Each end of a stacker's control box needs a wall. The box's skin is a folded 2 mm sheet, open at both ends and below.

Seen from the side, with y from the truck's front and z from the floor, the skin's outer corners are at (320, 1,741), (272, 1,977), (608, 1,977) and (608, 1,741). The two upper bends have a 4 mm outside radius. Inside the wall, a ledge for the floor cover runs along the bottom up to z 1,749.

The electronics give off about 60 W and have no fan. Air enters through slots in the floor with 2,660 mm² of opening. It has no way out yet, so the two walls must provide one that doesn't throttle it. The store is indoors and dry. Two walls a box make 300 a year.

The skin gives the outline, so I repeat it, lean and bend radii included. The wall then covers the skin's cut edge and is welded round it. It is 2 mm DC01 like its neighbour, so the two heat alike under the torch, and laser cutting is the only step.

What is left to decide is the air outlet. Each wall gets one opening of 80 x 22 mm, about 1,760 mm². Two of them make 3,500 mm², more than the floor's 2,660, so the inlet stays the narrower place. With their middle only 93 mm above the floor, warm air would stay in the 130 mm between the opening and the roof, where the converter and most of the computer sit. So the middle is at z 1,945, 204 mm above the floor. That leaves 21 mm of sheet above the opening and more than doubles the height that draws. Even then the draught is weak, and much of the 60 W will leave through the steel itself, so the temperature inside is still to be measured.

The opening clears the floor's ledge by 185 mm. Both faces of the wall are plain, so one piece closes either end.

The model, in CadQuery:

```python
"""Box side, lying flat: x is the truck's y, y is the height z from the floor, and the thickness runs up."""

import cadquery as cq

BOX_FRONT = 272
BOX_CHIN = 320
BOX_REAR = 608
BOX_LOW = 1741
BOX_TOP = 1977
BOX_T = 2
VENT_AT, VENT = (543, 1945), (80, 22)  # close under the roof, where warm air gathers

vent = (
    cq.Workplane("XY")
    .center(*VENT_AT)
    .rect(*VENT)
    .extrude(BOX_T)
    .edges("|Z")
    .fillet(2)
)

side = (
    cq.Workplane("XY")
    .polyline([(BOX_CHIN, BOX_LOW), (BOX_FRONT, BOX_TOP), (BOX_REAR, BOX_TOP), (BOX_REAR, BOX_LOW)])
    .close()
    .extrude(BOX_T)
    .edges("|Z")
    .edges(">Y")
    .fillet(2 * BOX_T)
    .cut(vent)
)

result = side
```
